When a 200 A breaker opens, a stack of seven plates in each of its three poles draws the arc off the contacts, splits it and cools it. Design one plate.

- Supply 208 V, fault current up to 25 kA. The arc's own magnetic field has to move it into the stack.
- Each plate slides into a moulded groove, 21.3 mm wide and 1.7 mm high at its end and 26.2 mm deep. Ribs then close the open side. The grooves lie 5 mm apart.
- The contact arm, 5 mm thick, swings through the stack on its middle line. Its tip comes to 14 mm from the grooves' ends. Keep 2 mm clear of it all round.
- Gas must pass between the plates to vents behind them.
- Dry indoor air, with hot gas at each opening.
- 420,000 a year.

The arc has to be pulled in by its own field, so the plate must be magnetic: mild steel, 1.5 mm thick. That fits the 1.7 mm groove and leaves 3.5 mm between plates for the gas.

The plate measures 21 × 26 mm. A notch 16 mm deep, open toward the contacts, lets the arm through. It narrows from 14 mm at its mouth to about 8 mm at its rounded end, which leaves over 2 mm beside the arm and about 4 mm beyond its tip. The steel on both sides of the notch draws the arc toward the closed end. There 10 mm of solid plate waits to split and cool it.

The shape is flat and has no holes, so one stroke of a die makes it, which suits 420,000 a year. Tumbling takes off the burr, which could catch in the groove. Nickel, 5 µm thick, keeps rust away; zinc would boil off in the arc.

The model, in OpenSCAD:

```openscad
// Arc plate.

$fn = 96;

PLATE_T = 1.5;
PLATE_W = 21;
PLATE_L = 26;
PLATE_OUTLINE = [
    [-PLATE_W / 2, 0],
    [-PLATE_W / 2, -PLATE_L],
    [-7, -PLATE_L],
    [-4, -10],
    [4, -10],
    [7, -PLATE_L],
    [PLATE_W / 2, -PLATE_L],
    [PLATE_W / 2, 0]
];
OUTER_R = 1;
INNER_R = 3;

// A face inside corner points, with its outer and inner corners rounded.
module outline(points, outer_r, inner_r) {
    offset(r = outer_r) offset(delta = -outer_r)
        offset(r = -inner_r) offset(delta = inner_r)
            polygon(points);
}

linear_extrude(PLATE_T)
    outline(PLATE_OUTLINE, OUTER_R, INNER_R);
```
